It joins the forearm tube of a robot arm to the round port of a joint housing. Heights are from the port's face, toward the tube.

- Port: 76 across, with a recess 56 across and 7 deep. Ten M3 hexagon bolts stand in it on a 65 circle, started beforehand, heads 5.5 across flats. They can be reached only from the side.
- An M3 screw comes in radially through the port's wall, 3.5 below the face, midway between two bolts and 54° counter-clockwise from a dowel, seen from the tube. Its tip enters this part by 2.5 and clocks it.
- A flat rubber band for 75 mm, 6.6 wide, covers the bolts.
- Tube: 74 across, starting at 8.5, bored to 69 for 26 mm. Two 4 mm dowels cross it 12 from its end, on opposite sides.
- Four wires pass through the middle.
- Bending up to 167 N m, when a brake slips.
- 40 a year.

The bolts are already in place, so the part has to go over their heads. Its flange, 75 across and 3 thick, has ten keyholes: 7 mm mouths pass the heads, and a turn of 12° brings the shanks into 3.4 slots. Behind the flange a groove 4 wide lets in an open spanner. The worst bolt sees 4 x 167 / (10 x 0.065) = 1.03 kN, under the 2 kN or so that 1.3 N m of tightening gives.

A lip 55.9 across and 6.5 long centres the part in the recess. A 3.1 hole in it takes the clocking screw's tip, so the part can't turn back.

On the other side a spigot 68.9 across and 25 long enters the tube, with 0.05 a side for adhesive. Its reamed holes take the dowels, which hold the angle between the arm's ends for good.

All diameters are coaxial, so it is turned from 6061, and the keyholes are milled after. The bore is 45.9 or more throughout, ample for the wires.

CAD program (FreeCAD, mm):

```python
"""Forearm end."""

import math
import FreeCAD as App
import Part
from FreeCAD import Vector

CLEAR = {2.5: 2.9, 3: 3.4, 4: 4.5, 5: 5.5, 6: 6.6, 8: 9, 10: 11}
PILOT_PLAY = 0.1
TIGHT = 0.02
LEAD_IN = 0.5

# Wrist
port_d = 76
out = 57.5  # port axis to the output flange's face
skirt = -50.5  # lower end of the housing
bolt = 3  # coupling: ten hexagon bolts in keyholes, tightened by an open spanner between skirt and flange
bolt_r = 32.5
keyhole = 7
flange_t = 3
pilot_d = 56
flange_d = port_d - 1

COUPLING_BOLTS, BAYONET = 10, 12  # bolts; degrees from a keyhole's mouth to its end
LIP_H = 6.5
LIP_WALL = 5
LOCK_ANGLE = 54
LOCK_Z = 3.5
LOCK_REACH = 2.5
SPIGOT_L = 25
SEAT_CUT, GLUE_LINE, LINK_PIN, LINK_PIN_Z = 0.5, 0.05, (4, 6), 12  # a tube's bored seat and its glue, a side; the dowels that clock its ends
FORE_TUBE_D, FORE_TUBE_WALL, FORE_END_H = 74, 3, 8.5


def polar(r, degrees):
    return r * math.cos(math.radians(degrees)), r * math.sin(math.radians(degrees))


def half_section(*points):
    """The half section of a turned piece. A point is (r, z), or (r, z, c) with a chamfer c."""
    corners = [Vector(p[0], 0, p[1]) for p in points]
    outline = []
    for i, p in enumerate(points):
        corner = corners[i]
        if len(p) == 3:
            for neighbour in (corners[i - 1], corners[(i + 1) % len(corners)]):
                outline.append(corner + (neighbour - corner).normalize() * p[2])
        else:
            outline.append(corner)
    return Part.Face(Part.makePolygon(outline + outline[:1]))


def radial_hole(r, angle, z, d, depth):
    """A hole that starts in the plane that touches a cylinder about z and runs inward."""
    return Part.makeCylinder(d / 2, depth, Vector(*polar(r, angle), z), Vector(*polar(-1, angle), 0))


def lip_hole(z=0):
    """Takes the lock screw's tip, in the lip under a flange's face at z."""
    return radial_hole(pilot_d / 2, LOCK_ANGLE, z - LOCK_Z, 3.1, LOCK_REACH + 0.7)


def keyholes():
    """Each mouth passes a bolt's head; the slot beside it takes the shank."""
    half = CLEAR[bolt] / 2
    inner = [Vector(*polar(bolt_r - half, a), 0) for a in (0, BAYONET / 2, BAYONET)]
    outer = [Vector(*polar(bolt_r + half, a), 0) for a in (0, BAYONET / 2, BAYONET)]
    slot = Part.Wire([
        Part.Arc(*outer).toShape(),
        Part.LineSegment(outer[2], inner[2]).toShape(),
        Part.Arc(inner[2], inner[1], inner[0]).toShape(),
        Part.Arc(inner[0], Vector(bolt_r, -half, 0), outer[0]).toShape(),
    ])
    mouth = Part.makeCylinder(keyhole / 2, flange_t, Vector(*polar(bolt_r, BAYONET), 0))
    tool = Part.Face(slot).extrude(Vector(0, 0, flange_t)).fuse(mouth).removeSplitter()
    return [tool.rotated(Vector(0, 0, 0), Vector(0, 0, 1), k * 360 / COUPLING_BOLTS) for k in range(COUPLING_BOLTS)]


def spigot_r(d, wall):
    return d / 2 - wall + SEAT_CUT - GLUE_LINE


def link_pin_holes(d, *heights):
    """Reamed on both sides of a tube or its end piece; their dowels hold the joints' axes parallel."""
    size, length = LINK_PIN
    return [radial_hole(d / 2, angle, z, size - TIGHT, length + 3) for z in heights for angle in (0, 180)]


def forearm_end_section():
    spigot = spigot_r(FORE_TUBE_D, FORE_TUBE_WALL)
    pilot, end, gap = (pilot_d - PILOT_PLAY) / 2, FORE_END_H + SPIGOT_L, out + skirt
    return half_section((pilot - LIP_WALL, -LIP_H, LEAD_IN), (pilot, -LIP_H, LEAD_IN), (pilot, 0), (flange_d / 2, 0), (flange_d / 2, flange_t),
                        (pilot, flange_t), (pilot, gap), (flange_d / 2, gap), (flange_d / 2, FORE_END_H), (spigot, FORE_END_H), (spigot, end, LEAD_IN),
                        (spigot - 3.5, end, LEAD_IN), (spigot - 3.5, FORE_END_H + 3), (pilot - LIP_WALL, FORE_END_H + 3))


end = forearm_end_section().revolve(Vector(0, 0, 0), Vector(0, 0, 1), 360)
end = end.cut(keyholes())
end = end.cut([lip_hole()] + link_pin_holes(FORE_TUBE_D, FORE_END_H + LINK_PIN_Z))

result = end.removeSplitter()
Part.show(result)
```
